In a through-rod air cylinder this is the rod behind the piston; one per lift, 200 lifts a year. It also carries the stop that sets the upper end of a 57 mm stroke.

Stations run from the piston's rear face. The front rod's stem comes out of that face: 13.97 mm across for 4 mm, then a 3 mm relief and 12 mm of M12 thread. The two rods clamp the piston between them. The rear cover's bush, 20.00 mm, and its rubber ring lie between 2 and 21 with the lift down, and between 59 and 78 with it up.

The stop collar is tapped M16 × 1.5, with its thread from 84 to 92, and must adjust by at least 0.5 mm each way. An 8 mm lock nut follows. With the lift down, a cap stands at 103. The stop pulls with 1,130 N. The ground surface must not be gripped.

Bush and rubber ring need a hard, smooth surface, so the rod is C45, turned from bar, ground to 19.92 mm and chromed by 0.01 a side. That leaves 0.06 mm in the bush.

A 14 mm seat, 5 deep, centres the rod on the front rod's stem. Behind it the M12 thread goes to 22 mm, past the stem's end at 19, so the shoulders clamp the piston before the thread bottoms.

The rear end is M16 × 1.5 for 18 mm, enough for collar, lock nut and adjustment. The rod is 102 mm long, 1 mm short of the cap. A relief of 13.8 mm separates thread and ground surface. It is the weakest section under the stop's pull: 1,130 N / 150 mm² = 7.6 MPa.

To tighten the rod without touching the ground surface, its end has an 8 mm hexagon socket, 8 deep, broached over a drilled hole.

The model, in build123d:

```python
"""Rear rod.

Z runs from the M16 end toward the piston, whose rear face, that of its magnet plate, is at 102: a station in the brief is 102 less Z.
Only piston_z and rear_rod_z count from the cylinder's front face, with the lift up.
"""

from math import radians, tan
from build123d import *

edge = 0.5  # chamfer on turned edges and seats
lead_in = 1  # chamfer where a seal, shaft or thread enters
drill_point = 140
pitch = {3: 0.5, 4: 0.7, 5: 0.8, 6: 1, 10: 1.5, 12: 1.75}
piston_z = -57
magnet_plate_t = 2
rod_d = 19.92
stem_d = 14
relief_w = 3
rear_rod_z, rear_thread_l, rear_relief_d, rear_tap = -161, 18, 13.8, 22
stem_seat_l = 5  # centres the rear rod on the front rod's stem
stop_thread = 16
key_af, key_depth = 8, 8


class Drilled(BasePartObject):
    """A blind hole that ends in the drill's point."""

    def __init__(self, d, depth):
        point = d / 2 / tan(radians(drill_point / 2))
        tool = Solid.make_cylinder(d / 2, depth, -Plane.XY) + Solid.make_cone(d / 2, 0, point, (-Plane.XY).offset(depth))
        super().__init__(tool, mode=Mode.SUBTRACT)


def drilled_for(size, depth):
    """How deep the tap drill goes under a thread."""
    return depth + 2 * pitch[size]


def tapped(size, depth):
    """A blind metric thread at the current places."""
    Hole(size / 2, depth)
    Drilled(size - pitch[size], drilled_for(size, depth))


def half_section(outside, inside=()):
    """A turned piece: steps of (diameter, from, to) along Z, less the steps of its bore."""
    with BuildSketch(Plane.XZ) as section:
        for steps, mode in ((outside, Mode.ADD), (inside, Mode.SUBTRACT)):
            for d, start, end in steps:
                with Locations((0, min(start, end))):
                    Rectangle(d / 2, abs(end - start), align=Align.MIN, mode=mode)
    return section.sketch


def rims(builder, *wanted):
    """The round edges about Z at these (diameter, height)."""
    return [e for e in builder.edges().filter_by(GeomType.CIRCLE) for d, z in wanted if abs(e.radius - d / 2) < 1e-3 and (e.arc_center - Vector(0, 0, z)).length < 1e-3]


rear_rod_l = piston_z - magnet_plate_t - rear_rod_z

shoulder = rear_thread_l + relief_w
with BuildPart() as rod:
    revolve(half_section([(stop_thread, 0, rear_thread_l), (rear_relief_d, rear_thread_l, shoulder), (rod_d, shoulder, rear_rod_l)]), Axis.Z)
    chamfer(rims(rod, (stop_thread, 0), (rod_d, shoulder)), lead_in)
    with Locations((0, 0, rear_rod_l)):
        tapped(12, rear_tap)
        Hole(stem_d / 2, stem_seat_l)
    chamfer(rims(rod, (stem_d, rear_rod_l)), edge)
    with BuildSketch():
        RegularPolygon(key_af / 2, 6, major_radius=False)
    extrude(amount=key_depth, mode=Mode.SUBTRACT)
    with Locations(-Plane.XY):
        Drilled(key_af, key_depth + 2)

result = rod.part
```
